We need the fixed base of a welding robot, 400 a year. Datum: floor, on the vertical axis.

- Floor: four M16 on a 280 mm square, and 8 mm dowels at x = ±80, y = ±153.
- Turning unit: its fixed disc, Ø176, seats at z = 180, with nine M12 threads on a 140 circle facing down. Its turning case is Ø199 from z = 186 and Ø250 from z = 214. Old grease must drain from under it.
- Cable tube: Ø50 on the axis, rising from a Ø80 flange whose upper face seats at z = 156, with four M5 screws on a 66 circle.
- Turret: underside at z = 237. Its stop dog sweeps outside radius 170 from z = 187 up, and outside 158 from z = 219 up. A 5 mm gauge key sets its zero, in facing slots toward +y.
- Stop pin: Ø20, pointing rearward at z = 200, sleeve starting at x = −166.
- Connector box: flat rear face at x = −166, M6 at y = ±97, z = 48 and 148, and M4 for the earth lug at y = 71, z = 98. Seven cables enter within y ±45, z 53 to 131, and loop within radius 129.

Peak loads: 3500 N m tipping, 1680 N m turning, 9.4 kN sideways on the pin.

The cable loop makes this a hollow drum with a deck across it. That is a cored shape, so I sand-cast it in ductile iron and mill the faces that locate something.

The drum tapers from 310 to 302 mm with a 12 mm wall at the top. 3500 N m bends such a ring to about 5 MPa, so casting and stiffness set the wall, not strength. It ends at z = 234, 3 mm under the turret.

The deck is 27 mm thick. A 3 mm deep pilot centres the unit, and the M12 screws enter from below through the open drum. A shallow sump and drilled ways lead old grease to a plug in the drum's side.

The foot is 330 mm square and stands on four corner pads, so only these need a flat floor. At the rear a 222 mm wide pad carries the box round a 116 × 94 mm window. The pin's boss above it reaches a radius of 167 mm, inside the dog's 170.

The part in CadQuery (millimetres):

```python
"""Base."""

import math
import cadquery as cq


def facing_x(x, y=0, z=0, way=1):
    return cq.Plane((x, y, z), (0, 1, 0), (way, 0, 0))


def facing_z(z, x=0, y=0, way=1):
    return cq.Plane((x, y, z), (1, 0, 0), (0, 0, way))


def polar(radius, angle):
    return radius * math.cos(math.radians(angle)), radius * math.sin(math.radians(angle))


def ring(circle, count, start=0):
    return [polar(circle / 2, start + 360 * k / count) for k in range(count)]


def grid(u, v):
    return [(a * u / 2, b * v / 2) for a, b in ((-1, -1), (1, -1), (1, 1), (-1, 1))]


def oblong(u, v, r, at=(0, 0)):
    return cq.Sketch().push([at]).rect(u, v).reset().vertices().fillet(r)


def stepped(z, *steps):
    """The (diameter, z) line of a stepped round that starts at z; each step is (diameter, z of its end)."""
    line = []
    for d, end in steps:
        line += [(d, z), (d, end)]
        z = end
    return line


PITCH = {3: 0.5, 4: 0.7, 5: 0.8, 6: 1, 8: 1.25, 10: 1.5, 12: 1.75, 14: 2}
TAP_DRILL = {3: 2.5, 4: 3.3, 5: 4.2, 6: 5, 8: 6.8, 10: 8.5, 12: 10.2, 14: 12}
CLEARANCE = {3: 3.4, 4: 4.5, 5: 5.5, 6: 6.6, 8: 9, 10: 11, 12: 13.5}
DRILL_POINT, JIG_POINT = 140, 118
LEAD_IN = 0.5
BEARING_GRIP = 0.02

STOCK = 3  # machining stock on castings
SKIM = 8
MARK_WIDTH, MARK_RUN_OUT, MARK_DEPTH = 5, 3, 3  # the zero marks of all six axes
CORD_GROOVE = (2.1, 1.15)
STOP_PIN, STOP_SLEEVE = (20, 40), (32, 20)  # ISO 2338 in a polyurethane sleeve
STOP_PIN_HOLE = (STOP_PIN[0] + BEARING_GRIP, STOP_PIN[1] - STOP_SLEEVE[1])
FOOT, FOOT_R, FOOT_LOW, FOOT_TOP, FOOT_PAD = 330, 22, 4, 15, 70
ANCHOR_SPOTS, ANCHOR_D, ANCHOR_BOSS, ANCHOR_TOP = grid(280, 280), 18, 42, 17  # M16 floor bolts
FLOOR_DOWELS, FLOOR_DOWEL_D = grid(160, 306), 8
DRUM_D, DRUM_TOP_D, DRUM_TOP, DRUM_WALL = 310, 302, 234, 12
DECK_LOW, DECK_TOP, DECK_BOSS, DECK_UNDER = 156, 183, 200, 170
PAD_X, PAD_WIDTH, PAD_TOP = -166, 222, 172
WINDOW_WIDTH, WINDOW_Z = 116, (46, 140)
BASE_SEAT = ((176, 3), (96, 5), (50, DECK_TOP - DECK_LOW))  # its second step is the sump under the reducer
DRAIN_ANGLE, DRAIN_R, DRAIN_Z, DRAIN_D = 100, 42, 163, 8.5  # the old grease of J1 leaves the sump through the deck
J1_SUMP = facing_z(DECK_TOP - BASE_SEAT[1][1], *polar(DRAIN_R, DRAIN_ANGLE))
J1_DRAIN = cq.Plane((*polar(152.5, DRAIN_ANGLE), DRAIN_Z), (0, 0, 1), (*polar(1, DRAIN_ANGLE), 0))
DRAIN_STEP = 32
J1_STOP, J1_STOP_BOSS = facing_x(PAD_X, z=200, way=-1), (40, 45)
SHEET = 1.52
BOX_WIDTH = 170
BOX_Z = (28, 168)
BOX_MIDDLE = sum(BOX_Z) / 2
LOCK_WASHER, LUG = (8, 4.3, 0.5), 1


def prism(u, v, r, length, draft, at):
    """A rounded oblong drawn out along z from the point at; it narrows on its way."""
    by = abs(length) * math.tan(math.radians(draft))
    end = oblong(u - 2 * by, v - 2 * by, max(r - by, 2)).moved(cq.Location(cq.Vector(0, 0, length)))
    return cq.Workplane("XY", origin=at).placeSketch(oblong(u, v, r), end).loft(ruled=True)


def spun(section):
    """A body of revolution about Z; the section lies in XZ."""
    return cq.Workplane("XZ").placeSketch(section).revolve(360, (0, 0, 0), (0, 1, 0))


def corner(x, z):
    return cq.selectors.NearestToPointSelector((x, z, 0))


def cut_at(body, plane, spots, line):
    """Cuts a round hole of this (diameter, z) line at each spot of the plane."""
    points = [(0, line[0][1]), *((d / 2, z) for d, z in line)]
    if line[-1][0]:
        points.append((0, line[-1][1]))
    tool = cq.Workplane("XZ").polyline(points).close().revolve(360, (0, 0, 0), (0, 1, 0)).val()
    return body.cut(cq.Workplane(plane).pushPoints(spots).eachpoint(lambda loc: tool.moved(loc), True))


def point_of(d, angle=DRILL_POINT):
    return d / 2 / math.tan(math.radians(angle / 2))


def drill(body, plane, spots, d, depth, angle=DRILL_POINT):
    return cut_at(body, plane, spots, [(d, 0.5), (d, -depth), (0, -depth - point_of(d, angle))])


def before_reaming(d):
    """The stock drill under a reamer: in tenths up to 13, then in sixty-fourths of an inch."""
    return round(d - 0.2, 1) if d < 13 else round(int(d / 25.4 * 64) * 25.4 / 64, 3)


def ream(body, plane, spots, d, depth):
    core = before_reaming(d)
    return cut_at(body, plane, spots, [*stepped(0.5, (d, -depth), (core, -depth - 1)), (0, -depth - 1 - point_of(core))])


def tap(body, plane, spots, size, grip, length):
    core = TAP_DRILL[size]
    thread = math.ceil(length - grip + 1.5 * PITCH[size])
    drilled = thread + 2 * PITCH[size]
    return cut_at(body, plane, spots, [*stepped(0.5, (size, -thread), (core, -drilled)), (0, -drilled - point_of(core))])


def rounds(z, spots, d, height):
    """Upright cylinders that stand on z."""
    return cq.Workplane("XY", origin=(0, 0, z)).pushPoints(spots).circle(d / 2).extrude(height)


def on_foot(low, high):
    """Picks the circles on top of the foot with a radius between low and high."""
    return lambda e: e.geomType() == "CIRCLE" and abs(e.Center().z - FOOT_TOP) < 0.01 and low < e.radius() < high


# foot
body = prism(FOOT, FOOT, FOOT_R, FOOT_TOP - FOOT_LOW, 3, (0, 0, FOOT_LOW))
for x, y in grid(FOOT - FOOT_PAD - 1, FOOT - FOOT_PAD - 1):
    body = body.union(prism(FOOT_PAD, FOOT_PAD, FOOT_R, -FOOT_LOW - STOCK, 3, (x, y, FOOT_LOW)))

# anchor bosses
boss_height = ANCHOR_TOP + 2 - (FOOT_TOP - 1)
boss_top_r = ANCHOR_BOSS / 2 - boss_height * math.tan(math.radians(8))
for x, y in ANCHOR_SPOTS:
    body = body.union(cq.Workplane(obj=cq.Solid.makeCone(ANCHOR_BOSS / 2, boss_top_r, boss_height, cq.Vector(x, y, FOOT_TOP - 1))))
body = body.edges().filter(on_foot(ANCHOR_BOSS / 2 - 1, ANCHOR_BOSS / 2)).fillet(3)

# drum with its deck
top = DRUM_TOP + STOCK
well = DRUM_TOP_D - 2 * DRUM_WALL
floor = DECK_TOP - 12
drum = (
    cq.Sketch()
    .polygon([
        (0, FOOT_TOP - 1), (DRUM_D / 2 + 7, FOOT_TOP - 1), (DRUM_D / 2, FOOT_TOP + 3), (DRUM_TOP_D / 2, top), (well / 2, top),
        (well / 2 - 2, floor), (DECK_BOSS / 2 + 1, floor), (DECK_BOSS / 2, DECK_TOP + STOCK), (0, DECK_TOP + STOCK), (0, FOOT_TOP - 1),
    ])
    .vertices(corner(DRUM_D / 2, FOOT_TOP + 3)).fillet(5).reset()
    .vertices(corner(well / 2 - 2, floor)).fillet(6).reset()
    .vertices(corner(DECK_BOSS / 2 + 1, floor)).fillet(6).reset()
)
body = body.union(spun(drum))
body = body.edges().filter(on_foot(DRUM_TOP_D / 2, DRUM_D / 2 + 7)).fillet(8)

# pad of the connection box
pad_from, pad_to = PAD_X - 6, -100
body = body.union(prism(pad_to - pad_from, PAD_WIDTH, 5, PAD_TOP - FOOT_LOW, 1.1, ((pad_from + pad_to) / 2, 0, FOOT_LOW)))
body = body.edges(
    cq.selectors.NearestToPointSelector((-DRUM_D / 3, -PAD_WIDTH / 2, PAD_TOP / 2))
    + cq.selectors.NearestToPointSelector((-DRUM_D / 3, PAD_WIDTH / 2, PAD_TOP / 2))
).fillet(4)

# boss of the J1 stop, rounded where it meets the pad and the drum
stop_from, stop_to = PAD_X - 2, -144
stop_top = PAD_TOP - 1 + J1_STOP_BOSS[1]
body = body.union(prism(stop_to - stop_from, J1_STOP_BOSS[0], 3, J1_STOP_BOSS[1], 1.1, ((stop_from + stop_to) / 2, 0, PAD_TOP - 1)))
body = body.edges(
    cq.selectors.BoxSelector((stop_from - 0.4, -20.5, PAD_TOP - 0.5), (-149, 20.5, PAD_TOP + 0.5), boundingbox=True)
    + cq.selectors.BoxSelector((-154, -20.5, PAD_TOP - 0.5), (-149, 20.5, stop_top + 0.5), boundingbox=True)
).fillet(4)

# room under the deck, and its window
inside = DRUM_D / 2 - DRUM_WALL
room = (
    cq.Sketch()
    .polygon([(0, -40), (inside - 2, -40), (inside, FOOT_LOW), (inside - 3, DECK_LOW - STOCK), (0, DECK_LOW - STOCK), (0, -40)])
    .vertices(corner(inside - 3, DECK_LOW - STOCK)).fillet(8).reset()
)
body = body.cut(spun(room))
window = oblong(WINDOW_WIDTH, WINDOW_Z[1] - WINDOW_Z[0], 14, (0, sum(WINDOW_Z) / 2))
body = body.cut(cq.Workplane("YZ", origin=(-100, 0, 0)).placeSketch(window).extrude(-90))

# machined faces
body = body.cut(cq.Workplane("XY", origin=(0, 0, -SKIM / 2)).box(FOOT + 20, FOOT + 20, SKIM))
body = body.cut(rounds(DRUM_TOP, [(0, 0)], DRUM_D, SKIM))
body = body.cut(rounds(DECK_TOP, [(0, 0)], DECK_BOSS + 10, SKIM))
body = body.cut(rounds(DECK_LOW - SKIM, [(0, 0)], DECK_UNDER, SKIM))
body = body.cut(cq.Workplane("XY", origin=(PAD_X - SKIM / 2, 0, 0)).box(SKIM, FOOT, 2 * (2 * DRUM_TOP + 10)))

# seat of the reducer
seat = stepped(0, *((d, -depth) for d, depth in BASE_SEAT))
body = cut_at(body, facing_z(DECK_TOP), [(0, 0)], [(seat[0][0] + 2 * LEAD_IN, 0), (seat[0][0], -LEAD_IN), *seat[1:]])

# floor bolts and dowels
body = body.cut(rounds(ANCHOR_TOP, ANCHOR_SPOTS, ANCHOR_BOSS + 2, SKIM))
body = body.cut(rounds(-1, ANCHOR_SPOTS, ANCHOR_D, ANCHOR_TOP + 1.5))
body = body.cut(rounds(-1, FLOOR_DOWELS, FLOOR_DOWEL_D, FOOT_TOP + 1.5))

# output bolts of the reducer
body = body.cut(rounds(DECK_LOW - 0.5, ring(140, 9), CLEARANCE[12], 25))

# O-ring groove of the tube
body = body.cut(rounds(DECK_LOW, [(0, 0)], BASE_SEAT[2][0] + 2 * CORD_GROOVE[0], CORD_GROOVE[1]))

# stop pin
body = ream(body, J1_STOP, [(0, 0)], *STOP_PIN_HOLE)

# grease drain
body = drill(body, J1_DRAIN, [(0, 0)], TAP_DRILL[14], DRAIN_STEP, JIG_POINT)
body = drill(body, J1_DRAIN, [(0, 0, -DRAIN_STEP)], DRAIN_D, 84, JIG_POINT)
body = drill(body, J1_SUMP, [(0, 0)], DRAIN_D, J1_SUMP.origin.z - DRAIN_Z, JIG_POINT)

# threads
body = tap(body, facing_z(DECK_LOW, way=-1), ring(66, 4, 45), 5, 6, 16)
body = tap(body, facing_x(PAD_X, z=BOX_MIDDLE, way=-1), grid(BOX_WIDTH + 24, 100), 6, SHEET, 12)
body = tap(body, facing_x(PAD_X, 71, BOX_MIDDLE, -1), [(0, 0)], 4, LUG + LOCK_WASHER[2], 8)  # no paint under any earth lug
body = tap(body, J1_DRAIN, [(0, 0)], 14, 0, 8)

# zero mark
mark_from, mark_to = 143, DRUM_TOP_D / 2 + MARK_RUN_OUT
mark = oblong(MARK_WIDTH, mark_to - mark_from, 2, (0, (mark_from + mark_to) / 2))
body = body.cut(cq.Workplane("XY", origin=(0, 0, DRUM_TOP - MARK_DEPTH)).placeSketch(mark).extrude(MARK_DEPTH + 0.5))

result = body
```
